Three equal timing pulleys drive the shoulder and elbow of a small robot arm: two sit on motor shafts and one on a reducer's input shaft.
- Belt: HTD 5M, 10 wide; 24 teeth.
- Shaft: Ø14 with a 5 mm wide key standing 2 above the shaft. The shortest key is 10 long, with round ends.
- The pulley must be fixed along the shaft, and come off again with hand tools.
- The belt has to be fitted without being forced over anything, yet must not walk off. The pulley at its other end can be turned either way round.
- Torque up to 3.8 N m, reversing; up to 4,170 rpm.
- Closed, dry housing.
- 900 a year.

Two flanges would hold the belt but would have to be climbed when it is fitted. I give the pulley one rim. If the two pulleys of a drive face opposite ways, each guards one side and the belt slides on from the open ends.

24 teeth of 5 mm pitch give 37.1 mm outside. The toothed face is 12 mm for a 10 mm belt, and the rim is Ø41.5 and 1.5 mm thick. The blank is turned from 6061, the grooves are milled to the HTD form, the keyway is broached and the piece is anodised. On the shortest key, 3.8 N m is 543 N at the shaft's surface, over the 5 × 2 mm between its round ends: 54 MPa, which this alloy takes well.

One M4 set screw holds the pulley along the shaft. It enters through the root of a tooth groove and bears on the key, so it can't mark the shaft. A 6 mm screw ends 1.3 mm under the root, clear of the belt.

CAD program (CadQuery, mm):

```python
"""Arm pulley."""

from math import asin, cos, pi, radians, sin, tau
import cadquery as cq

# HTD 5M: a round root, flanks that open outward, and rounded tips
PITCH = 5
TEETH = 24
UNDER = 1.14  # pitch diameter less outside diameter
DEEP = 2.2
ROOT = 1.65
FLARE = radians(6)
TIP = 0.5
BACK = 1.7  # of the belt
RIM = 1.5
FACE = 12

BORE = 14
LEAD_IN = 0.3  # chamfer of the bore
KEY = (5, 3)  # DIN 6885: width, depth in the shaft
SET_SCREW = 4

radius = round(PITCH * TEETH / pi - UNDER, 1) / 2
pulley_long = RIM + FACE
keyway_top = BORE / 2 + KEY[0] - KEY[1] + 0.3


def pulley_groove():
    """The groove on +x, as points: a tip, the root, a tip."""
    root, tips = radius - DEEP + ROOT, radius - TIP
    aside = FLARE + asin((ROOT + TIP - root * sin(FLARE)) / tips)
    first, last = FLARE - pi / 2, pi / TEETH
    side = [(root - ROOT * sin(FLARE), ROOT * cos(FLARE))]
    for a in (first, (first + last) / 2, last):
        side.append((tips * cos(aside) + TIP * cos(a), tips * sin(aside) + TIP * sin(a)))
    return [(x, -y) for x, y in reversed(side)] + [(root - ROOT, 0)] + side


def pulley_teeth():
    outline = cq.Workplane("XY")
    for k in range(TEETH):
        a = tau * k / TEETH
        p = [(x * cos(a) - y * sin(a), x * sin(a) + y * cos(a)) for x, y in pulley_groove()]
        outline = outline.lineTo(*p[0]) if k else outline.moveTo(*p[0])
        outline = (
            outline.threePointArc(p[1], p[2])
            .lineTo(*p[3])
            .threePointArc(p[4], p[5])
            .lineTo(*p[6])
            .threePointArc(p[7], p[8])
        )
    return outline.close()


rim = cq.Workplane("XY", origin=(0, 0, FACE)).circle(radius + BACK + 0.5).extrude(RIM)

pulley = (
    pulley_teeth()
    .extrude(FACE)
    .union(rim)
    .cut(cq.Workplane("XY").circle(BORE / 2).extrude(pulley_long))
    .edges("%CIRCLE")
    .filter(lambda e: abs(e.radius() - BORE / 2) < 0.01)
    .chamfer(LEAD_IN)
)

set_screw = cq.Workplane("YZ", origin=(0, 0, FACE / 2)).circle(SET_SCREW / 2).extrude(radius + 0.2)
keyway = cq.Workplane("XY", origin=(0, 0, -1)).box(keyway_top, KEY[0], 21, centered=(False, True, False))

result = pulley.cut(set_screw).cut(keyway)
```
